Design the core of a keyless drill chuck; everything else mounts on it. Stations run from its rear face, which seats on the spindle's 16 mm shoulder.

- **Spindle:** 3/8-24 UNF, 14 mm long, first 3 mm run-out. An M5 screw enters it from the nose; head 8.5 by 5 mm.
- **Jaws:** three 5.95 mm rods, 120 degrees apart, at 15 degrees, axes meeting at station 58. They go in from behind.
- **Thrust ring:** bore 29, rear face at 17.4. It brings 5 kN rearwards, through balls at 15.5 mm radius, which touch it at 15.9.
- **Nut:** at 21.5 to 27.5, smallest bore 19.7; it passes over from the nose.
- **Pressed on:** ratchet ring, bore 18.45, at 38 to 45; nose cap, bore 15.96, from 45.
- **Rear cover:** bore 16.4, hub end at 7, with a 15.9 mm bead at 6.25.

Shanks to 10 mm enter the nose. Overall length at most 58 mm. We need 100,000 a year.

Every diameter shares one axis, so the body is turned, from 42CrMo4 bar bought at 30 HRC. That saves hardening and the distortion it brings.

A 32.5 mm flange takes the thrust. The ring bears on it from 29 mm outwards, 169 mm², so 5 kN gives 30 MPa on average. The flange's back slopes 15 degrees, square to the jaw bores, so the drill starts without wandering. The bores are 6 mm.

Ahead of the flange, a 28.8 mm spigot centres the ring. The waist is 19.4 mm, so the nut passes. The bores break out there, and a shallow cove blunts their edges. The press seats, 18.5 and 16 mm, are ground and have lead-ins. They give 0.05 and 0.04 mm of interference.

The tail has 52 serrations against turning, and a groove for the cover's bead. The mount has full thread to 15 mm deep. From the nose, a 9.8 mm bore sinks the screw's head to station 24, behind the jaws' path.

CAD program (FreeCAD, mm):

```python
"""Body."""

from math import cos, radians, tan

import FreeCAD as App
import Part
from FreeCAD import Vector

GAP = 0.2
EDGE = 0.3  # chamfers
LEAD_IN, LEAD_IN_L = 0.15, 0.5  # of press fits, a side and along the axis
HUB_Z = 7
GROOVE_D = 15.7
GROOVE_W = 1.5
JAWS, JAW_ANGLE, APEX_Z = "ABC", 15, 58  # the three bores meet on the axis at APEX_Z
JAW_BORE = 6
JAW_D = 5.95
TAIL_Z = 4.5
SLOPE, SLANT = tan(radians(JAW_ANGLE)), 1 / cos(radians(JAW_ANGLE))
NUT_Z = 21.5
NUT_H = 6
NUT_FACE_Z = NUT_Z + NUT_H
BALL_D = 3
TRACK_R, TRACK_DEPTH, CONTACT = 1.6, 0.35, 15  # ground tracks, a cup on the ring and a cone on the nut; the balls bear so far off the axis
THRUST_BORE = 29
THRUST_T = 1.8
TRACK_AT = App.Rotation(Vector(0, 0, 1), CONTACT).multVec(Vector(0, TRACK_R - BALL_D / 2, 0))  # from a ball's centre to that of the cup's arc
BALL_RISE = TRACK_R - TRACK_DEPTH - TRACK_AT.y  # from either race's face to the balls' centres
BALL_Z, THRUST_Z = NUT_Z - BALL_RISE, NUT_Z - 2 * BALL_RISE - THRUST_T
BOSS_D, COUNTERBORE_D, COUNTERBORE_L = 16, 10.7, 3.2
SERRATIONS, SERRATED_D, SERRATED_Z, SERRATION_DEPTH = 52, 16.5, 2, 0.2  # rolling also raises the crests 0.15 into the cover
MOUNT_D = 3 / 8 * 25.4
MOUNT_L, TAP_DRILL, TAP_DRILL_L, DRILL_POINT = 17.7, 8.5, 19.5, 140  # less the tap's lead, the full thread is 15 deep
SCREW_HOLE, HEAD_BORE, HEAD_Z = 5.5, 9.8, 24  # the head of the drill's left-hand M5 screw lies sunk behind the jaws' path
STOP_D, FLANGE_D, FLANGE_Z = 17.5, 32.5, 11
SPIGOT_D, SPIGOT_Z = THRUST_BORE - GAP, BALL_Z - BALL_D / 2  # centres the thrust ring
UNDER_NUT, WAIST_D = 1.55, 19.4  # the cone below the jaws' backs, and what the nut passes over
RELIEF_R, RELIEF = 1, [(WAIST_D, 30.5), (18, 34.3)]  # diameter, station: a shallow cove blunts the jaw bores' break-out
SEAT_D, SEAT_Z = 18.5, 38  # ground for the ratchet ring
NOSE_D, CAP_Z, NOSE_Z = 16, 45, 51.5  # ground for the nose cap
NOSE_BORE, FLOOR_Z = 10.5, 27


def bore_r(z):
    """Distance of a jaw's axis from the chuck's, at a station."""
    return (APEX_Z - z) * SLOPE


def back_r(z):
    """Distance of a jaw's back from the chuck's axis, at a station."""
    return bore_r(z) + JAW_D / 2 * SLANT


def point_l(d):
    """Length of a drill's point."""
    return d / 2 / tan(radians(DRILL_POINT / 2))


def profile(*points):
    """Face in the XZ plane through (radius, station) points."""
    return Part.Face(Part.makePolygon([Vector(r, 0, z) for r, z in points + points[:1]]))


def around(shape, count):
    """Copies of a shape, evenly spaced about the chuck's axis."""
    return [shape.rotated(Vector(0, 0, 0), Vector(0, 0, 1), i * 360 / count) for i in range(count)]


JAW_AT = App.Placement(Vector(bore_r(TAIL_Z), 0, TAIL_Z), App.Rotation(Vector(0, 1, 0), -JAW_ANGLE))
BODY_TAIL = [(BOSS_D / 2 - EDGE, 0), (BOSS_D / 2, EDGE), (BOSS_D / 2, SERRATED_Z - EDGE), (SERRATED_D / 2, SERRATED_Z),
             (SERRATED_D / 2, HUB_Z - GROOVE_W), (GROOVE_D / 2, HUB_Z - GROOVE_W), (GROOVE_D / 2, HUB_Z),
             (STOP_D / 2, HUB_Z), (STOP_D / 2, FLANGE_Z),
             (FLANGE_D / 2, FLANGE_Z + (FLANGE_D - STOP_D) / 2 * SLOPE)]  # the flange's back is square to the jaw bores
BODY_NOSE = [(FLANGE_D / 2, THRUST_Z), (SPIGOT_D / 2, THRUST_Z), (SPIGOT_D / 2, SPIGOT_Z),
             (back_r(SPIGOT_Z) - UNDER_NUT, SPIGOT_Z), (WAIST_D / 2, NUT_FACE_Z), (WAIST_D / 2, SEAT_Z), (SEAT_D / 2, SEAT_Z),
             (SEAT_D / 2, CAP_Z - LEAD_IN_L), (SEAT_D / 2 - LEAD_IN, CAP_Z), (NOSE_D / 2, CAP_Z),
             (NOSE_D / 2, NOSE_Z - LEAD_IN_L), (NOSE_D / 2 - LEAD_IN, NOSE_Z)]

section = profile((0, 0), *BODY_TAIL, *BODY_NOSE, (0, NOSE_Z))
mount = profile((0, 0), (COUNTERBORE_D / 2 + EDGE, 0), (COUNTERBORE_D / 2, EDGE), (COUNTERBORE_D / 2, COUNTERBORE_L),
                (MOUNT_D / 2, COUNTERBORE_L + point_l(COUNTERBORE_D - MOUNT_D)), (MOUNT_D / 2, MOUNT_L), (TAP_DRILL / 2, MOUNT_L),
                (TAP_DRILL / 2, TAP_DRILL_L), (0, TAP_DRILL_L + point_l(TAP_DRILL)))
nose_bore = profile((0, FLOOR_Z - point_l(NOSE_BORE)), (NOSE_BORE / 2, FLOOR_Z), (NOSE_BORE / 2, NOSE_Z - EDGE),
                    (NOSE_BORE / 2 + EDGE, NOSE_Z), (0, NOSE_Z))

shallow, deep = (Vector(d / 2 + RELIEF_R, 0, z) for d, z in RELIEF)
along = (deep - shallow).normalize() * RELIEF_R
side = Vector(along.z, 0, -along.x)
relief = Part.Face(Part.Wire([
    Part.LineSegment(shallow + side, deep + side).toShape(),
    Part.Arc(deep + side, deep + along, deep - side).toShape(),
    Part.LineSegment(deep - side, shallow - side).toShape(),
    Part.Arc(shallow - side, shallow - along, shallow + side).toShape(),
]))

section = section.cut(mount).cut(nose_bore).cut(relief)
body = section.revolve(Vector(0, 0, 0), Vector(0, 0, 1), 360)

body = body.cut(Part.makeCylinder(SCREW_HOLE / 2, NOSE_Z))
body = body.cut(Part.makeCylinder(HEAD_BORE / 2, NOSE_Z - HEAD_Z, Vector(0, 0, HEAD_Z)))

serration_r, corner = SERRATED_D / 2 + SERRATION_DEPTH, 2 * SERRATION_DEPTH
serration = Part.Face(Part.makePolygon([
    Vector(serration_r + corner, 0, 0), Vector(serration_r, corner, 0),
    Vector(serration_r - corner, 0, 0), Vector(serration_r, -corner, 0),
    Vector(serration_r + corner, 0, 0),
])).extrude(Vector(0, 0, HUB_Z - GROOVE_W))
body = body.cut(around(serration, SERRATIONS))

jaw_bore = Part.makeCylinder(JAW_BORE / 2, APEX_Z)
jaw_bore.Placement = JAW_AT
body = body.cut(around(jaw_bore, len(JAWS)))

result = body
Part.show(result)
```
